A cabinet of 1.5 mm sheet has an opening 621.6 wide and 671.6 high in its front, through which fitters reach the electrics. It needs a door that lies flush. Two bought hinges sit 228 above and below mid-height; each takes two M5 screws, 56 apart and 19 from the hinge line, which is 0.8 inside the opening's edge. A swing-handle lock goes 550 from that line at mid-height, with a case of 22 × 84 and M4 screws 132 apart. Behind the free edge a 3 mm strike, 560 tall and centred at mid-height, laps 10.8 into the opening. An inductive safety sensor watches the door from 4 mm behind its inner face, and a hand control of 0.4 kg hangs inside by its magnet. Make it for 100 cabinets a year.

Sensor and magnet both want steel, so aluminium is out. The door is 1.5 mm DC01, the same gauge as the cabinet, laser-cut, folded and powder-coated. It weighs about 5 kg.

It measures 618.4 × 668.4, which leaves an even gap of 1.6 all round. That suits a painted edge and some adjustment at the hinges.

A flat sheet of this size would drum and sag, so the upper and lower edges are folded in by 14. The two upright edges stay flat; a lip on the free side would run into the strike. Two parallel folds are also quick on a press brake, with no corners to weld.

The lock's cut-out is 22.6 × 84.6, for 0.3 of play a side. Its holes are 4.5 and the hinges' 5.5, so both fittings are screwed on from inside and no thread is needed in the thin sheet.

CAD program (build123d, mm):

```python
"""Front door."""

from build123d import *

CLEAR = {3: 3.4, 4: 4.5, 5: 5.5, 6: 6.6, 8: 9, 10: 11, 12: 13.5, 16: 17.5, 22: 22.3, 50: 50.5}
CENTRE = [(0, 0)]


def grid(xs, ys):
    return [(x, y) for x in xs for y in ys]


def both(*values):
    return [side * v for v in values for side in (-1, 1)]


def shifted(points, *origins):
    return [(x + u, y + v) for u, v in origins for x, y in points]


SHEET = 1.5
FRONT_DOOR = (620, 670)
FRONT_HINGES = 228
DOOR_GAP = 1.6
DOOR_LIP = 14
HINGE_HOLES = grid([19], both(28))
LOCK_SET, LOCK_CASE, LOCK_HOLES = 70, (22, 84), grid([0], both(66))
MAST_TOP = 2050
CUT = Mode.SUBTRACT


def pad(length, width, z0, z1, r=0, at=CENTRE, mode=Mode.ADD, plane=Plane.XY):
    """Rectangular bosses or pockets with corners of radius r."""
    with BuildSketch(plane.offset(z0)) as outline:
        with Locations(*at):
            RectangleRounded(length, width, r) if r else Rectangle(length, width)
    extrude(outline.sketch, z1 - z0, mode=mode)


def holes(d, at=CENTRE, plane=Plane.XY):
    with Locations(*[plane.location * Pos(x, y) for x, y in at]):
        Hole(d / 2, depth=MAST_TOP)


def plate(points, t, plane=Plane.XY, mode=Mode.ADD):
    """An outline through points (x, y), or (x, y, corner radius), extruded by t."""
    with BuildSketch(plane) as outline:
        Polygon(*[p[:2] for p in points], align=None)
        for p in points:
            if len(p) == 3:
                fillet(outline.vertices().sort_by_distance((*p[:2], 0))[0], p[2])
    extrude(outline.sketch, t, dir=plane.z_dir, mode=mode)


def bent(line, t, radii, z0, z1, plane=Plane.XY, mode=Mode.ADD):
    """Sheet of thickness t to the left of a line, with these inside radii at its corners."""
    near = [Vector(p) for p in line]
    left = [(b - a).normalized().rotate(Axis.Z, 90) for a, b in zip(near, near[1:])]
    far = [p + (m + n) * (t / (1 + m.dot(n))) for p, m, n in zip(near, left[:1] + left, left + left[-1:])]
    turns = [m.cross(n).Z > 0 for m, n in zip(left, left[1:])]

    def face(points, outside):
        bends = [(p.X, p.Y, r + t * (turn == outside)) for p, r, turn in zip(points[1:], radii, turns)]
        return [(points[0].X, points[0].Y), *bends, (points[-1].X, points[-1].Y)]

    plate(face(near, True) + face(far, False)[::-1], z1 - z0, plane.offset(z0), mode)


size = FRONT_DOOR
hinges = FRONT_HINGES

width, half = size[0], (size[1] - DOOR_GAP) / 2
with BuildPart() as leaf:
    bent([(half, -DOOR_LIP), (half, 0), (-half, 0), (-half, -DOOR_LIP)], SHEET, [SHEET] * 2, DOOR_GAP / 2, width - DOOR_GAP / 2, Plane.YZ)
    holes(CLEAR[5], shifted(HINGE_HOLES, *grid([0], both(hinges))))
    holes(CLEAR[4], shifted(LOCK_HOLES, (width - LOCK_SET, 0)))
    pad(LOCK_CASE[0] + 0.6, LOCK_CASE[1] + 0.6, -SHEET, 0, 2, [(width - LOCK_SET, 0)], CUT)

result = leaf.part
```
